Inside a hollow robot wrist, four wires in a 2.1 mm bundle must twist 360° each way without touching the motor shaft, which turns round them at up to 6,000 rpm in an 8.6 mm bore. From the outer floor of the output flange, going into the joint, the guide for these wires is held in an 8 mm bore 4.3 mm long, runs in a ball bearing of 8 mm bore from 67.5 to 71 mm, and carries an encoder ring of 7.5 mm bore against a shoulder at 73.6 mm; a fixed plate that holds the wires follows at 79.3 mm. The twist needs at least 95 mm between that plate and the guide's outer end, which a rubber plug for a 6 mm bore closes, and outside the flange there is room 33 mm deep and 20 mm wide; make 3,000 a year.

From the flange to the fixed plate there are only 79.3 mm, too little for the twist. The tube therefore runs on 25 mm outside the flange, which makes about 104 mm.

It is turned from 10 mm stainless steel 304 bar, bored 6 mm and ground on its seats. The steps follow the neighbours:

- The outer 25 mm stay at the bar's Ø10. Their shoulder stops against the flange, so the tube is pressed in from outside.
- The foot is 8.03 mm, a press fit in the 8 mm bore.
- The shank is 7.99 mm. It slides through the ball bearing and clears the motor shaft by 0.3 mm all round.
- The end steps down to 7.49 mm at 73.6 mm, which gives the encoder ring its seat and shoulder.
- The tube stops at 78 mm, 1.3 mm short of the plate.

The outer end of the bore is chamfered for the plug.

The part in CadQuery (millimetres):

```python
"""Long wire tube. The flange's outer floor, from which the brief measures, is at z = -48; +z goes into the joint."""

import cadquery as cq

GAP = 0.5  # between faces that turn past each other
TIGHT = 0.02
K5 = 0.01
SNUG = 0.01  # play on the diameter of the seats that centre the gear and the output encoder
LEAD = 0.3  # lead-in chamfer
LIP = 1
PLATE, BOARD = 3, 1.6  # thicknesses
BOARD_POST = 8
TUBE_STEP = 0.5
STEM = 25

# The joint's sizes
out, web, tube_d = 44.5, 3, 8
roller_width, cup, spline_width = 9, 17.2, 5
stack, overhang, cover_post = 10.5, 0.75, 6

# The heights that follow from them. The origin is where axis and port cross; the cap is at +z.
end = -out
flange_top = end - GAP
web_z = flange_top - web
roller_top = end + GAP + roller_width
flex_z = roller_top - 3
spline_z = flex_z + cup
wall_z = spline_z + spline_width
rotor_z = wall_z + 11.5
rotor_top = rotor_z + overhang + stack + overhang
rear_z = rotor_top + GAP + LIP
plate_z = rear_z + 3.5
plate_top = plate_z + PLATE
board_top = plate_top + BOARD_POST + BOARD
cover_z = board_top + cover_post
ring_z, tube_top = board_top + 0.3, cover_z - 1.3

# Its foot is pressed into the flange, its shank slides through the tube bearing, and the output encoder
# sits on its shoulder. A stem is left as thick as the stock.
foot = (tube_d + TIGHT + K5) / 2
shank = (tube_d - SNUG) / 2
seat = (tube_d - TUBE_STEP - SNUG) / 2
bore = tube_d / 2 - 1

tube = (
    cq.Workplane("XZ")
    .polyline([
        (foot, web_z),
        (foot, flange_top + 2),
        (shank, flange_top + 2),
        (shank, ring_z),
        (seat, ring_z),
        (seat, tube_top),
        (bore, tube_top),
        (bore, web_z - STEM),
        (bore + 2, web_z - STEM),
        (bore + 2, web_z),
    ])
    .close()
    .revolve(360, (0, 0), (0, 1))
    .faces(">Z").edges().chamfer(0.2)
    .faces("<Z").edges().chamfer(LEAD)
)

result = tube
```
